Three live spring jaws must be held, insulated, in the steel back of a 600 V plug-in switch. Origin: centre of the back's inner face, z into the box, mm.

The back is 1.5 thick with an opening 140 x 44. M5 studs stand at x ±79. The jaws sit at x -45, 0 and 45 and point out through the opening. Each has a flat foot 20 wide in y, held by an M6 stud with an 18 mm washer inside the box. The feet must not turn.

Between poles keep 50.8 over surfaces. Live metal needs 12.7 of air to earth, or a barrier. Box walls are at x ±91, an earthed pan is at z 31.5, and earthed nuts begin at y 36.

Allow 100 N on each jaw, pushing inward. Room temperature reaches 40 °C. Yearly need: 3,000.

Phenolic keeps its shape under clamped, warm joints, and compression moulding gives plate, barriers and shroud in one piece. Walls are 3.4 to 5 mm with 1 degree of draft.

The plate is 174 x 56 x 5 mm and rests on the back around the opening. A shroud hangs 14 mm through it with 0.3 mm clearance a side, standing between the jaws and the steel edge. Two cross walls divide it into a cell for each jaw.

Sunk seats of 24 x 20.4 mm, 1.2 mm deep, stop the 20 mm feet from turning. Inside the box, four barriers rise to 22 mm. They are 52 mm long, so the path from washer to washer round a barrier's end is 2 x 24.1 + 4 = 52 mm.

Pushing on bends the base between its studs with 7.4 Nm. The shroud's long walls act as ribs and hold the stress to about 10 MPa.

The model, in build123d:

```python
"""Jaw base. The shroud hangs through the box's window."""

from build123d import *

WINDOW = (140, 44)
PITCH = 45
POLES = [-PITCH, 0, PITCH]
JAW_W = 20
JAW_SEAT = (24, JAW_W + 0.4)
JAW_BASE, JAW_STUD_X, SHROUD, JAW_BARRIER = (174, 56), 79, 14, 22
DRAFT = 1
RIB = 5
SEAT_DEPTH = 1.2
M5 = 5.5
M6 = 6.6
UP = (Align.CENTER, Align.CENTER, Align.MIN)


def drafted(width, length, x, y, z, height, mode=Mode.ADD, draft=DRAFT):
    """Adds or cuts a block that narrows as it rises from z, or as it hangs from it."""
    foot = Face.make_rect(width, length, Plane((x, y, z), (1, 0, 0), (0, 0, height)))
    extrude(foot, abs(height), taper=draft, mode=mode)


with BuildPart() as p:
    drafted(*JAW_BASE, 0, 0, 0, RIB)
    drafted(WINDOW[0] - 0.6, WINDOW[1] - 0.6, 0, 0, 0, -SHROUD)
    for x in POLES:
        foot = Face.make_rect(PITCH - RIB, WINDOW[1] - 2 * RIB, Plane.XY.moved(Pos(x, 0, 0)))
        extrude(foot, -SHROUD, taper=-DRAFT, mode=Mode.SUBTRACT)
        with Locations((x, 0)):
            Box(*JAW_SEAT, SEAT_DEPTH, align=UP, mode=Mode.SUBTRACT)
            Cylinder(M6 / 2, RIB, align=UP, mode=Mode.SUBTRACT)
    for x in (-1.5, -0.5, 0.5, 1.5):
        drafted(RIB - 1, JAW_BASE[1] - 4, x * PITCH, 0, RIB, JAW_BARRIER - RIB)
    with Locations((-JAW_STUD_X, 0), (JAW_STUD_X, 0)):
        Cylinder(M5 / 2, RIB, align=UP, mode=Mode.SUBTRACT)

result = p.part
```
